- Turning top cover of a drone's outrunner motor: it joins the magnet ring's steel yoke, the shaft and the propeller hub.
- Datum: upper face of the upper bearing, on the shaft axis; heights are upward.
- The bearing's inner ring, 12 mm bore and 15.8 mm outside, must be backed at 0.
- Fixed parts below: a bearing tower up to 2 mm, with a 21 mm opening; windings up to 2.5 mm, out to 40 mm radius.
- Yoke: upper edge at 6 mm, bore 87.4 mm, outside 90 mm; bonded on.
- Shaft: 12.04 mm across from 1 to 14 mm, then a 16 mm head that bears down at 14 mm.
- Hub: sits at 14 mm, held by four M3 screws on a 23 mm circle that reach 6 mm below it.
- Loads: 114 N upward and 4.3 N m at 4,170 rpm.
- The windings need moving air; spray drift is present.
- Build rate: 1,200 a year.

A fast-turning cover must be light and run true, so it is turned from 6061-T6, with the pockets and screw holes milled afterwards.

A 15.5 mm nose passes through the tower's opening and backs the bearing's inner ring. It is 3.5 mm long, which keeps the underside 1.5 mm above the tower and 1 mm above the windings.

The 12 mm bore is a press fit on the shaft, 0.04 mm tight. Lift pushes the bell up against the shaft's head, so the press does not carry thrust.

The centre boss is 32 mm across and solid for 10.5 mm, more than the 6 mm of thread that the hub screws use.

Outside it, pockets leave a roof 1.6 to 2.5 mm thick on six ribs of 3 mm. The roof carries the magnets' torque from the rim in to the boss, at about 1 MPa in shear; the ribs stiffen it and stir air over the windings.

The rim has an 87.34 mm spigot, 2.5 mm deep, that centres the yoke with 0.03 mm all round for adhesive.

The part in FreeCAD (millimetres):

```python
"""Motor bell. Balanced with its yoke and magnets, by putty in a pocket.

z = 0 is 30 mm below the brief's datum, which is at BEARING_TOP; z is upward.
"""

from math import cos, radians, sin

import FreeCAD as App
import Part
from FreeCAD import Vector

LEAD_IN = 0.5
PILOT_H = 5
BEARING = (12, 24, 6)  # 6901, sealed, C3
PRELOAD_WASHER = (23.5, 20, 1)  # wave washer under the lower bearing: outside, bore and fitted height
BEARING_ZS = (PILOT_H + PRELOAD_WASHER[2], 24)
BEARING_TOP = BEARING_ZS[1] + BEARING[2]
MOTOR_D = 90
YOKE_BORE = 87.4
YOKE_Z = 4
YOKE_H = 32
GLUE_GAP = 0.06
BELL_Z, BELL_RIM, BELL_ROUND, BELL_CROWN, BELL_TOP = 33.5, 42, 5, 43, 44
BELL_BOSS_D, BELL_NOSE_D, BELL_RIBS, BELL_RIB_T, BELL_POCKET_D, BELL_POCKET_Z = 32, 15.5, 6, 3, 81, 40.5
HUB_SCREW_R = 11.5


def polar(radius, angle, z=0):
    return Vector(radius * cos(radians(angle)), radius * sin(radians(angle)), z)


def lead_in(mouth, direction, diameter, size=LEAD_IN):
    return Part.makeCone(diameter / 2 + size, diameter / 2 - size / 2, 1.5 * size, mouth, direction)


UP = Vector(0, 0, 1)
DOWN = Vector(0, 0, -1)
BELL_SEAT, BELL_SPIGOT_R = YOKE_Z + YOKE_H, (YOKE_BORE - GLUE_GAP) / 2
BELL_UNDER = [(BELL_NOSE_D / 2, BEARING_TOP), (BELL_NOSE_D / 2, BELL_Z), (BELL_SPIGOT_R - LEAD_IN, BELL_Z), (BELL_SPIGOT_R, BELL_Z + LEAD_IN), (BELL_SPIGOT_R, BELL_SEAT), (MOTOR_D / 2, BELL_SEAT)]
BELL_OVER = [(BELL_BOSS_D / 2, BELL_TOP), (BELL_BOSS_D / 2, BELL_CROWN), (MOTOR_D / 2, BELL_RIM)]
HUB_SCREWS = [polar(HUB_SCREW_R, angle, BEARING_TOP) for angle in range(0, 360, 90)]

bore_r = BEARING[0] / 2
profile = [(bore_r, BEARING_TOP), *BELL_UNDER, *BELL_OVER[::-1], (bore_r, BELL_TOP)]
points = [Vector(x, 0, z) for x, z in profile]
bell = Part.Face(Part.makePolygon(points + points[:1])).revolve(Vector(0, 0, 0), UP, 360)
rim = [e for e in bell.Edges if abs(e.CenterOfMass.z - BELL_RIM) < 1e-4]
bell = bell.makeFillet(BELL_ROUND, rim)
bell = bell.cut(lead_in(Vector(0, 0, BELL_TOP), DOWN, BEARING[0]))

# the ribs between them fan the windings
pocket_h = BELL_POCKET_Z - BELL_Z
floor = Vector(0, 0, BELL_Z)
pockets = Part.makeCylinder(BELL_POCKET_D / 2, pocket_h, floor)
pockets = pockets.cut(Part.makeCylinder(BELL_BOSS_D / 2, pocket_h, floor))
for i in range(BELL_RIBS // 2):
    rib = Part.makeBox(MOTOR_D, BELL_RIB_T, pocket_h, Vector(-MOTOR_D / 2, -BELL_RIB_T / 2, BELL_Z))
    pockets = pockets.cut(rib.rotated(Vector(0, 0, 0), UP, i * 360 / BELL_RIBS))
corners = [e for e in pockets.Edges if e.BoundBox.ZLength > pocket_h / 2]
pockets = pockets.makeFillet(4.5, corners)
bell = bell.cut(pockets)

for screw in HUB_SCREWS:
    bell = bell.cut(Part.makeCylinder(3 / 2, BELL_TOP - BEARING_TOP, screw))

result = bell
Part.show(result)
```
